This is the floor of a six-arm drone hub. Datum: hub centre, Y to the nose.

- Six arm-root blocks, 35 mm square, sit on it at 80 mm radius, every 60° from X. Each has M3 threads at ±11.5 mm radially and ±13.5 mm across. Its lower boss is 19.9 mm round, with a 6.9 mm round tail centred 13 mm inward. An M3 clamping screw rises into it 15 mm anticlockwise of its centre.
- M3 posts stand at (±8.5, -104) and (±46, 0).
- Camera cheeks have 2 x 5.2 mm tenons at (±10.5, 83) and (±10.5, 93).
- Circuit boards with 20, 25.5 or 30.5 mm hole squares mount at the centre and at (0, -51), the second turned 45°.

Each arm pulls with 314 N in the plate's plane. The floor must insulate. The shop stocks no glass or carbon laminate. We need 500 a year.

The floor has to locate six blocks, carry their pull and insulate the boards. Phenolic sheet does this and is in stock. It is 2 mm thick, drilled and routed. Even if the four screws alone took the 314 N, each hole would bear 79 / (3 × 2) = 13 MPa.

Each block drops into a pear-shaped opening, 20 mm round with a 7 mm tail. It has 0.1 mm of play and goes in only one way. The screw holes are 3.4 mm, so the boss locates and the screws only hold.

Slots along the boards' diagonals, 3.2 mm wide, cover all three board squares with four cuts a stack. The tenon slots are 2.3 x 5.5 mm, with 1.6 mm reliefs at the corners so that square tenons seat.

The outline reaches out in a lobe under each block. The lobes widen toward the hub and blend in with 25 mm radii. A belly slot and four windows open the rest of the floor.

The part in build123d (millimetres):

```python
"""Bottom plate."""

from math import asin, cos, degrees, radians, sin, sqrt
from build123d import *

ARMS = 6
ARM_ANGLES = [k * 360 / ARMS for k in range(ARMS)]
PLATE_T = 2
M3_CLOSE = 3.2
M3_CLEAR = 3.4
ROOT_R = 80
HOLDER_SIDE, HOLDER_CORNER = 35, 3
ROOT_SCREW_PITCH = (23, 27)  # wide enough to pass the arm, a 25 mm tube held in the block
ROOT_SCREWS = [(i * ROOT_SCREW_PITCH[0] / 2, j * ROOT_SCREW_PITCH[1] / 2) for i, j in ((1, 1), (-1, 1), (-1, -1), (1, -1))]
PILOT_D = 20
PILOT_TAIL_X, PILOT_TAIL_D = -13, 7  # the lower pilot is pear-shaped, so that the holder goes in one way only
ROOT_PINCH = (0, 15)  # the clamping screw, from the block's centre
HUB_FLAT = 82.5
LOBE_END = ROOT_R + HOLDER_SIDE / 2
LOBE_FOOT_HALF, LOBE_BLEND = 23, 25  # the lobes are widened to cover the root holders
SHOULDER_Y, SHOULDER_BLEND, SHOULDER_CORNER = 92, 8, 1
NOTCH_X, NOTCH_Y, NOTCH_R = 29, 85, 2
TAB_HALF = 24
NOSE_Y, NOSE_CORNER = 98, 2
TAIL_Y, TAIL_CORNER = -108, 5
SIDE_CROSS_X = 46
STACK_SQUARES = (20, 25.5, 30.5)  # flight controller and video transmitter patterns
STACK_SLOT_R = (STACK_SQUARES[0] + STACK_SQUARES[-1]) * sqrt(2) / 4
STACK_SLOT_L = (STACK_SQUARES[-1] - STACK_SQUARES[0]) * sqrt(2) / 2 + M3_CLOSE
STACKS = [(0, 45), (-51, 0)]  # y and first slot's angle: flight controller (boards to 48 square), video transmitter (to 36)
BELLY_SLOT = (32, 10)
WINDOW_W = 30
WINDOW_R, WINDOW_START = 6, 40
WINDOWS = [(70, (30, 150)), (77, (210, 330))]  # outer end and angles: front pair, rear pair
CAMERA_W = 19
CHEEK_X = (CAMERA_W + PLATE_T) / 2
TENON_L, TENON_YS = 5.2, (83, 93)
MORTISE = (PLATE_T + 0.3, TENON_L + 0.3)
MORTISE_RELIEF = 1.6
STANDOFF_X, STANDOFF_Y = 8.5, -104


def turned(x, y, angle):
    """A point of the plan, turned about the hub's axis."""
    a = radians(angle)
    return x * cos(a) - y * sin(a), x * sin(a) + y * cos(a)


def both_sides(x, y):
    return [(x, y), (-x, y)]


STANDOFFS = both_sides(STANDOFF_X, STANDOFF_Y) + both_sides(SIDE_CROSS_X, 0)
HUB_SCREWS = [turned(ROOT_R + x, y, a) for a in ARM_ANGLES for x, y in ROOT_SCREWS] + STANDOFFS
ROOT_PINCHES = [turned(ROOT_R + ROOT_PINCH[0], ROOT_PINCH[1], a) for a in ARM_ANGLES]
MORTISES = [p for y in TENON_YS for p in both_sides(CHEEK_X, y)]


def near(vertices, x, y):
    return vertices.sort_by_distance((x, y, 0))[0]


def hub_outline():
    """A hexagon with a lobe for each arm, a nose tab and a tail tab."""
    step = ARM_ANGLES[1]
    foot = (HUB_FLAT - LOBE_FOOT_HALF * sin(radians(step / 2))) / cos(radians(step / 2))
    shoulder_x = (LOBE_END - SHOULDER_Y * sin(radians(step))) / cos(radians(step))
    quarter = [
        ((LOBE_END, HOLDER_SIDE / 2), HOLDER_CORNER),
        ((foot, LOBE_FOOT_HALF), LOBE_BLEND),
        (turned(foot, -LOBE_FOOT_HALF, step), LOBE_BLEND),
        (turned(LOBE_END, -HOLDER_SIDE / 2, step), HOLDER_CORNER),
        ((shoulder_x, SHOULDER_Y), SHOULDER_BLEND),
        ((NOTCH_X, SHOULDER_Y), SHOULDER_CORNER),
        ((NOTCH_X, NOTCH_Y), NOTCH_R),
        ((TAB_HALF, NOTCH_Y), NOTCH_R),
    ]
    right = [((TAB_HALF, TAIL_Y), TAIL_CORNER), *[((x, -y), r) for (x, y), r in reversed(quarter)], *quarter, ((TAB_HALF, NOSE_Y), NOSE_CORNER)]
    corners = right + [((-x, y), r) for (x, y), r in reversed(right)]
    with BuildSketch() as outline:
        Polygon(*[p for p, _ in corners], align=None)
        for p, r in corners:
            fillet(near(outline.vertices(), *p), r)
    return outline.sketch


def hub_blank():
    """The outline, with the screw holes and the mortises of the camera cheeks."""
    with BuildSketch() as blank:
        add(hub_outline())
        with Locations(*HUB_SCREWS):
            Circle(M3_CLEAR / 2, mode=Mode.SUBTRACT)
        with Locations(*MORTISES):
            Rectangle(*MORTISE, mode=Mode.SUBTRACT)
            with GridLocations(MORTISE[0], MORTISE[1] - MORTISE_RELIEF, 2, 2):
                Circle(MORTISE_RELIEF / 2, mode=Mode.SUBTRACT)
    return blank.sketch


def pear(play=0):
    """The bottom plate's pilot for a root holder, its tail toward the hub's middle; less the play, the holder's lower boss."""
    big, small = (PILOT_D - play) / 2, (PILOT_TAIL_D - play) / 2
    lean = degrees(asin((big - small) / -PILOT_TAIL_X))
    (x0, y0), (x1, y1) = turned(0, big, lean), turned(0, small, lean)
    x1 += PILOT_TAIL_X
    with BuildSketch() as outline:
        with BuildLine():
            ThreePointArc((x0, -y0), (big, 0), (x0, y0))
            Line((x0, y0), (x1, y1))
            ThreePointArc((x1, y1), (PILOT_TAIL_X - small, 0), (x1, -y1))
            Line((x1, -y1), (x0, -y0))
        make_face()
    return outline.sketch


blank, pilot = hub_blank(), pear()
with BuildPart() as plate:
    with BuildSketch():
        add(blank)
        with PolarLocations(ROOT_R, ARMS):
            add(pilot, mode=Mode.SUBTRACT)
        SlotOverall(*BELLY_SLOT, rotation=90, mode=Mode.SUBTRACT)
        for y, angle in STACKS:
            with Locations((0, y)), PolarLocations(STACK_SLOT_R, 4, angle):
                SlotOverall(STACK_SLOT_L, M3_CLOSE, mode=Mode.SUBTRACT)
        for end, angles in WINDOWS:
            with Locations(*[Rot(Z=a) * Pos((WINDOW_START + end) / 2, 0) for a in angles]):
                RectangleRounded(end - WINDOW_START, WINDOW_W, WINDOW_R, mode=Mode.SUBTRACT)
    extrude(amount=PLATE_T)
    with Locations(*ROOT_PINCHES):
        Hole(M3_CLEAR / 2)

result = plate.part
```
